- Backs the sleeve holder at the free end of an indexer's cable sleeve, near the machine table.
- The holder is a length of square tube, 45 mm wide, lying flat on the plate. Take its near end as x = 0 and its centre line as y = 0; it runs to x = 54.
- It has two M5 tapped holes at (10, 9) and (10, −9), through a 5 mm wall. Screws come from the plate's side, and their tips must not enter the sleeve's passage.
- It carries only the weight of the sleeve's end.
- Handled at every set-up, in coolant and chips. 400 a year.

Screw length decides the thickness. An M5 × 10 screw through a 5 mm plate fills the holder's 5 mm wall and ends flush with its inside, so the sleeve is not touched.

The plate is 50 mm wide, 2.5 mm more than the holder on each side, and 64 mm long. It starts 18 mm ahead of the holder and stops 8 mm short of its far end. A third 5.5 mm hole lies at x = −9, in the free part.

Mild steel sheet is laser cut with all three holes. Corners have a 3 mm radius and the edges are tumbled, because hands move it at every set-up. Paint keeps the coolant off.

The model, in FreeCAD:

```python
"""Keeper plate."""

import FreeCAD as App
import Part
from FreeCAD import Vector

CLEAR = {3: 3.4, 4: 4.5, 5: 5.5, 6: 6.6, 8: 9}


def grid(us, vs):
    return [(u, v) for u in us for v in vs]


KEEPER = (64, 50)
KEEPER_T = 5
SADDLE_SCREWS = grid((10,), (-9, 9))

t = KEEPER_T
places = SADDLE_SCREWS + [(-9, 0)]
d = CLEAR[5]

part = Part.makeBox(KEEPER[0], KEEPER[1], t, Vector(-18, -KEEPER[1] / 2, 0))
corners = [e for e in part.Edges if e.BoundBox.ZLength > t / 2]
part = part.makeFillet(3, corners)

holes = [Part.makeCylinder(d / 2, t + 2, Vector(u, v, -1)) for u, v in places]
part = part.cut(holes)

result = part
Part.show(result)
```
